A hollow hub takes torque from an air-driven vane and passes it to a sliding shaft inside, or to a stop lever. z runs forward from its rear end.
- Stop lever: z = 3.5 to 30.5, with 23 involute teeth of module 1 over its first 12 mm, and a retaining ring behind (groove 19 x 1.85 mm). Seen from the front with the vane's key down, one tooth is centred at three o'clock.
- Bearings: 25 mm bore at z = 30.5 to 42.5; 35 mm bore at z = 89 to 96, fitted from the rear.
- Vane: 30 mm bore, z = 47.7 to 86.8, with a 6 x 6 x 25 mm key centred at z = 67.25.
- Ball nut: 31 mm, from z = 94.5, with a 3.5 mm key opposite the vane's. A 25 mm shaft seal lies behind it.
- Shaft: 16 mm, sliding right through.
- A rubbing air seal of 38 mm bore at z = 97.7 to 100.4; a fixed wall at z = 133.5.
- 26.7 N m from the vane; 38 N m on average at the stop lever, where a shock absorber takes up to 10 J over 12 mm, 45.8 mm off the axis; 750 N rearward.
- 600 a year.

Diameters grow from rear to front, so the rear bearing, vane and front bearing all go on from the rear, each to its own seat. The hub is turned from 42CrMo4, then keyed, hobbed, induction hardened under the rubbing seal, and ground.

The teeth are 24.8 mm across, so the 25 mm bearing passes over them. A 13 mm groove ahead of them gives the hob room. Under torque this is the weakest section, 20.4 mm outside and 17 mm inside. At the vane's 26.7 N m its shear stress is 31 MPa. A full stop puts 38 N m through it on average, which makes 44 MPa. Even twice that is low for this steel.

The front is 38 mm across. It forms the front bearing's shoulder and the seal's running surface, finished to Ra 0.2. A taper at the end leads the seal on.

The hub stops at 131.5 mm, 2 mm short of the wall, and grips the nut over 37 mm. The nut's keyway runs out in an internal groove, which gives the broached chips somewhere to go.

The part in CadQuery (millimetres):

```python
"""Hub."""

import math
import cadquery as cq

RING_L = 19
REAR_L = 26
FRONT_L = 24.5
REAR_AT = RING_L
FRONT_AT = REAR_AT + REAR_L
FLANGE_AT = FRONT_AT + FRONT_L
EDGE, LEAD = 0.3, 0.5  # broken edges, lead-in chamfers
SLIP_PLAY = 0.02
CHAMBER_L = 39.5
REAR_WALL = 4
CHAMBER_AT = REAR_AT + REAR_WALL
RAMP, RAMP_L = 0.6, 2.5  # lead-in for lips and O-rings
REAR_BEARING, FRONT_BEARING = (25, 47, 12, 32), (35, 47, 7, 39)
REAR_BEARING_AT = 6
BOSS_L = 2
FRONT_BEARING_AT = FLANGE_AT + BOSS_L - FRONT_BEARING[2]
HUB_AT, HUB_L, HUB_BORE, HUB_END_D = -24.5, 131.5, 17, 20.4
E_RING_GROOVE = 19
E_RING_SLOT = 1.85
TEETH, MODULE, TEETH_D, TEETH_L, RUN_OUT = 23, 1, 24.8, 12, 13  # the lever's spline
VANE_SEAT_D, FRONT_SEAT_AT, HUB_NOSE_D = 30, 63, 38  # the nose is the front bearing's shoulder
KEY_W = 6
KEY_DEEP = 3.5
VANE_KEY_L = 25
VANE_KEY_AT = CHAMBER_AT + CHAMBER_L / 2
NUT_D = 31
NUT_AT = 70
NUT_KEY_W = 3.5
NUT_KEYWAY_R, CHIP_ROOM_D, CHIP_ROOM_AT, CHIP_ROOM_L = 17.1, 34.6, 82, 4  # the hub's keyway runs out in a groove
SPLINE_SEAL_D = 25
SPLINE_SEAL_ROOM = 4.5
SPLINE_SEAL_AT = NUT_AT - SPLINE_SEAL_ROOM
LEVER_AT = -21


def polar(r, angle):
    return r * math.sin(math.radians(angle)), r * math.cos(math.radians(angle))


def corners(section):
    """Each corner (r, z) or (r, z, chamfer) of a closed section, as its one or two points."""
    out = []
    for k, (r, z, *size) in enumerate(section):
        ends = [section[k - 1][:2], section[(k + 1) % len(section)][:2]] if size else []
        out.append([(r + (a - r) * size[0] / math.dist((a, b), (r, z)), z + (b - z) * size[0] / math.dist((a, b), (r, z))) for a, b in ends] or [(r, z)])
    return out


def turned(section):
    """A turned piece, its half section revolved about z."""
    points = [p for corner in corners(section) for p in corner]
    return cq.Workplane("XZ").polyline(points).close().revolve(360, (0, 0, 0), (0, 1, 0))


def band(inner_d, outer_d, z, length, *edge):
    """The section of a plain ring or a groove."""
    return [(inner_d / 2, z, *edge), (outer_d / 2, z, *edge), (outer_d / 2, z + length, *edge), (inner_d / 2, z + length, *edge)]


TEETH_Z = LEVER_AT - HUB_AT
JOURNAL_Z = TEETH_Z + TEETH_L + RUN_OUT
VANE_SEAT_Z = REAR_BEARING_AT + REAR_BEARING[2] - HUB_AT
FRONT_SEAT_Z, HUB_NOSE_Z = FRONT_SEAT_AT - HUB_AT, FRONT_BEARING_AT + FRONT_BEARING[2] - HUB_AT
SPLINE_SEAL_Z, NUT_Z, CHIP_ROOM_Z = SPLINE_SEAL_AT - HUB_AT, NUT_AT - HUB_AT, CHIP_ROOM_AT - HUB_AT
BEARING_PRESS = 0.01  # on the diameter, between k5 and m5
JOURNAL_D, FRONT_SEAT_D = REAR_BEARING[0] + BEARING_PRESS, FRONT_BEARING[0] + BEARING_PRESS
HUB_SECTION = [
    (HUB_BORE / 2, 0, EDGE), (HUB_END_D / 2, 0, EDGE), (HUB_END_D / 2, TEETH_Z), (TEETH_D / 2, TEETH_Z, LEAD), (TEETH_D / 2, JOURNAL_Z),
    (JOURNAL_D / 2, JOURNAL_Z), (JOURNAL_D / 2, VANE_SEAT_Z), ((VANE_SEAT_D - SLIP_PLAY) / 2, VANE_SEAT_Z, LEAD),
    ((VANE_SEAT_D - SLIP_PLAY) / 2, FRONT_SEAT_Z), (FRONT_SEAT_D / 2, FRONT_SEAT_Z, 1), (FRONT_SEAT_D / 2, HUB_NOSE_Z), (HUB_NOSE_D / 2, HUB_NOSE_Z),
    (HUB_NOSE_D / 2, HUB_L - RAMP_L), (HUB_NOSE_D / 2 - RAMP, HUB_L), (NUT_D / 2, HUB_L, LEAD), (NUT_D / 2, NUT_Z),
    (SPLINE_SEAL_D / 2, NUT_Z, LEAD), (SPLINE_SEAL_D / 2, SPLINE_SEAL_Z), (HUB_BORE / 2, SPLINE_SEAL_Z)]


def spline_outline(sketch, inner, outer):
    """Involute teeth of 20 degrees between two radii, drawn on the given workplane."""
    pitch = MODULE * TEETH / 2
    base = pitch * math.cos(math.radians(20))
    involute = lambda r: (lambda a: math.tan(a) - a)(math.acos(min(base / r, 1)))
    half = lambda r: math.degrees(math.pi * MODULE / 4 / pitch + involute(pitch) - involute(r))
    sketch = sketch.moveTo(*polar(inner, 90 - half(inner)))
    for k in range(TEETH):
        mid = 90 + k * 360 / TEETH
        up, down = ([polar(r, mid + way * half(r)) for r in (inner, pitch, outer)] for way in (-1, 1))
        sketch = (
            sketch.threePointArc(up[1], up[2])
            .threePointArc(polar(outer, mid), down[2])
            .threePointArc(down[1], down[0])
            .threePointArc(polar(inner, mid + 180 / TEETH), polar(inner, mid + 360 / TEETH - half(inner)))
        )
    return sketch.close()


hub = turned(HUB_SECTION)
for groove in (band(E_RING_GROOVE, TEETH_D, TEETH_Z - E_RING_SLOT, E_RING_SLOT),
               band(HUB_END_D, VANE_SEAT_D, TEETH_Z + TEETH_L, RUN_OUT),  # room for the hob
               band(HUB_BORE, CHIP_ROOM_D, CHIP_ROOM_Z, CHIP_ROOM_L)):
    hub = hub.cut(turned(groove))

tooth_gaps = spline_outline(
    cq.Workplane("XY", origin=(0, 0, TEETH_Z)).circle(VANE_SEAT_D / 2),
    MODULE * (TEETH - 2.5) / 2, MODULE * (TEETH + 2) / 2,
).extrude(TEETH_L)
hub = hub.cut(tooth_gaps)

vane_keyway = (
    cq.Workplane(cq.Plane((0, -VANE_SEAT_D / 2, VANE_KEY_AT - HUB_AT), (0, 0, 1), (0, -1, 0)))
    .slot2D(VANE_KEY_L, KEY_W)
    .extrude(-KEY_DEEP)
)
hub = hub.cut(vane_keyway)

# for the spline nut's key
nut_keyway = (
    cq.Workplane("XY", origin=(0, 0, CHIP_ROOM_Z))
    .box(NUT_KEY_W, NUT_KEYWAY_R, HUB_L - CHIP_ROOM_Z, centered=(True, False, False))
)
hub = hub.cut(nut_keyway)

result = hub
```
